Two payload rails run fore and aft under a quadcopter's lower plate. Four supports carry them, each through a rubber bush.

Take the rail's axis, midway along the support, as datum.
- Plate: underside 13.5 above, 1.6 thick. It has 2.7 holes 7 either side of the axis and a 4 mm hole between them, which takes no screw.
- Bush: waist 13.55 across and 7 long, between lips 15.5 across.
- Down: 33 N, in a 3 g landing with the camera at the nose and the battery slid forward.
- Along the rail: 40 N while the rail is pushed through.
- The rails must keep their 60 mm spacing, so the support should sit closer than its screws alone would set it.

Used outdoors. 80,000 a year.

The load is small; position and cost matter more. A PA6-GF30 moulding, parted across the ring, has the bush's bore in its line of draw. One slide forms the top face.

The ring is 17.5 across with a 13.5 bore, and 7 thick to fill the bush's waist. Its sides widen to 19.6 at the plate, to make room for two 2.1 mm pilot holes. Thread-forming 2.5 mm screws press their own thread there, which saves inserts.

Pushing a rail through is the hardest case for the screws: 40 x 13.5 / 3.5 = 154 N, shared by two. A peg 3.9 across and 1.2 high enters the plate's middle hole and leaves 0.1 of play, half that of the screws. The peg is hollow, and small pockets beside it keep the top from being a thick lump.

The model, in FreeCAD:

```python
"""Hanger. Origin on the rail's axis, which runs along y."""

import math

import FreeCAD as App
import Part
from FreeCAD import Vector

DRAFT = 1
M25_CLEAR = 2.7
PEG_PLAY, PEG_LEAD_IN = 0.1, 0.3  # of moulded pegs in their holes
PILOT, PILOT_DEPTH = 2.1, 7.5  # for 2.5 mm thread-forming screws
HANGER_SCREW_PITCH = 14
HANGER_MID_HOLE = 4
RAIL_DROP = 13.5
HANGER_W, HANGER_T, HANGER_RING_D, HANGER_BORE = 19.6, 7, 17.5, 13.5
HANGER_CORING, HANGER_CORING_X, HANGER_CORING_DEPTH = (1.8, 3.4), 3.4, 4.5
HANGER_PEG_H, HANGER_PEG_BORE = 1.2, 1.8  # a hollow pilot in the plate's middle hole
SIDES = (1, -1)


def outline(y, inset):
    """The hanger's outline at y, drawn in by inset."""
    r = HANGER_RING_D / 2 - inset
    x = HANGER_W / 2 + 0.1 - inset
    z = RAIL_DROP + 1
    right, left = Vector(r, y, 0), Vector(-r, y, 0)
    top_right, top_left = Vector(x, y, z), Vector(-x, y, z)
    return Part.Wire([
        Part.Arc(left, Vector(0, y, -r), right).toShape(),
        Part.makeLine(right, top_right),
        Part.makeLine(top_right, top_left),
        Part.makeLine(top_left, left),
    ])


def coring_outline(x, z, inset):
    """A rounded rectangle around (x, 0) at z, drawn in by inset."""
    radius = 0.6
    a, b = HANGER_CORING[0] / 2 - radius, HANGER_CORING[1] / 2 - radius
    corners = [(a, b), (-a, b), (-a, -b), (a, -b)]
    arcs = [
        Part.makeCircle(radius - inset, Vector(x + cx, cy, z), Vector(0, 0, 1), 90 * i, 90 * (i + 1))
        for i, (cx, cy) in enumerate(corners)
    ]
    edges = []
    for i, arc in enumerate(arcs):
        edges.append(Part.makeLine(arcs[i - 1].Vertexes[-1].Point, arc.Vertexes[0].Point))
        edges.append(arc)
    return Part.Wire(edges)


side_inset = HANGER_T / 2 * math.tan(math.radians(DRAFT))
hanger = Part.makeLoft(
    [outline(-HANGER_T / 2, side_inset), outline(0, 0), outline(HANGER_T / 2, side_inset)], True, True
)
hanger = hanger.common(
    Part.makeBox(2 * HANGER_W, 2 * HANGER_T, HANGER_RING_D + RAIL_DROP, Vector(-HANGER_W, -HANGER_T, -HANGER_RING_D))
)
for s in SIDES:
    hanger = hanger.cut(
        Part.makeCone(HANGER_BORE / 2, HANGER_BORE / 2 + side_inset, HANGER_T / 2, Vector(0, 0, 0), Vector(0, s, 0))
    )
down = Vector(0, 0, -1)
for s in SIDES:
    top = Vector(s * HANGER_SCREW_PITCH / 2, 0, RAIL_DROP)
    hole = Part.makeCylinder(PILOT / 2, PILOT_DEPTH, top, down)
    countersink = Part.makeCone(M25_CLEAR / 2, PILOT / 2, (M25_CLEAR - PILOT) / 2, top, down)
    hanger = hanger.cut(hole.fuse(countersink))

# Pilot for the plate's middle hole
peg_top = RAIL_DROP + HANGER_PEG_H
peg = Part.makeCylinder((HANGER_MID_HOLE - PEG_PLAY) / 2, HANGER_PEG_H, Vector(0, 0, RAIL_DROP))
peg = peg.makeChamfer(PEG_LEAD_IN, [e for e in peg.Edges if e.CenterOfMass.z > peg_top - 0.01])
hanger = hanger.fuse(peg).removeSplitter()

# Cored from above, through the pilot and beside it
depth = HANGER_PEG_H + HANGER_CORING_DEPTH
inset = depth * math.tan(math.radians(DRAFT))
hanger = hanger.cut(
    Part.makeCone(HANGER_PEG_BORE / 2, HANGER_PEG_BORE / 2 - inset, depth, Vector(0, 0, peg_top), down)
)
for s in SIDES:
    x = s * HANGER_CORING_X
    hanger = hanger.cut(
        Part.makeLoft([coring_outline(x, peg_top - depth, inset), coring_outline(x, peg_top, 0)], True, True)
    )

result = hanger
Part.show(result)
```
